- Job: hold the equipment deck of a small indoor rover above its frame, one at each corner.
- Below: the flat top of a 25.4 mm square frame corner. An M6 screw comes up through its middle and reaches 12.6 mm past that face.
- Above: the deck's underside, 90 mm higher. An M6 screw comes down on the same axis and reaches 12.4 mm past it.
- Load: people lift the rover by its deck. It weighs about 11 kg, so allow 110 N of pull on a single corner.
- Students fit and remove the deck with hand tools, and must be able to keep this part from turning.
- Dry indoor use.
- 40 a year.

The two faces fix the length at 90 mm. What is left is a bar that takes an M6 thread at each end and can be held while a screw is tightened. Hexagon aluminium bar does both as it comes, so the only work is sawing, drilling and tapping.

I take 12.7 mm across the flats. That leaves 3.35 mm of metal outside the M6 thread and sits well inside the 25.4 mm corner. The 110 N pull is under 2 MPa on the bored section, so strength doesn't decide the size.

Each end is threaded 15 mm deep. The screws reach 12.4 and 12.6 mm, so neither runs out of thread before it clamps. The drill goes to 18 mm to give the tap room. Both ends are alike, so the part can't be fitted upside down.

The part in FreeCAD (millimetres):

```python
"""Standoff."""

import math

import FreeCAD as App
import Part
from FreeCAD import Vector

Z = Vector(0, 0, 1)
PITCH = {2.5: 0.45, 3: 0.5, 4: 0.7, 5: 0.8, 6: 1.0}
STANDOFF_AF, STANDOFF_L, STANDOFF_THREAD, STANDOFF_DRILL = 12.7, 90, 15, 18


def hexagon(across_flats, z=0):
    r = across_flats / 2 / math.cos(math.radians(30))
    angles = [math.radians(60 * i) for i in range(6)]
    points = [Vector(r * math.cos(a), r * math.sin(a), z) for a in angles]
    return Part.Face(Part.makePolygon(points + points[:1]))


def tapped_hole(d, thread, drill):
    """A blind tapped hole that enters at z = 0 and goes down."""
    core = d - PITCH[d]
    tip = 0.3 * core
    threaded = Part.makeCylinder(d / 2, thread, Vector(0, 0, -thread))
    drilled = Part.makeCylinder(core / 2, drill - thread, Vector(0, 0, -drill))
    point = Part.makeCone(0, core / 2, tip, Vector(0, 0, -drill - tip))
    return threaded.multiFuse([drilled, point]).removeSplitter()


standoff = hexagon(STANDOFF_AF).extrude(Z * STANDOFF_L)
hole = tapped_hole(6, STANDOFF_THREAD, STANDOFF_DRILL)
standoff = standoff.cut(hole.translated(Z * STANDOFF_L))
standoff = standoff.cut(hole.rotated(Vector(0, 0, 0), Vector(1, 0, 0), 180))

result = standoff
Part.show(result)
```
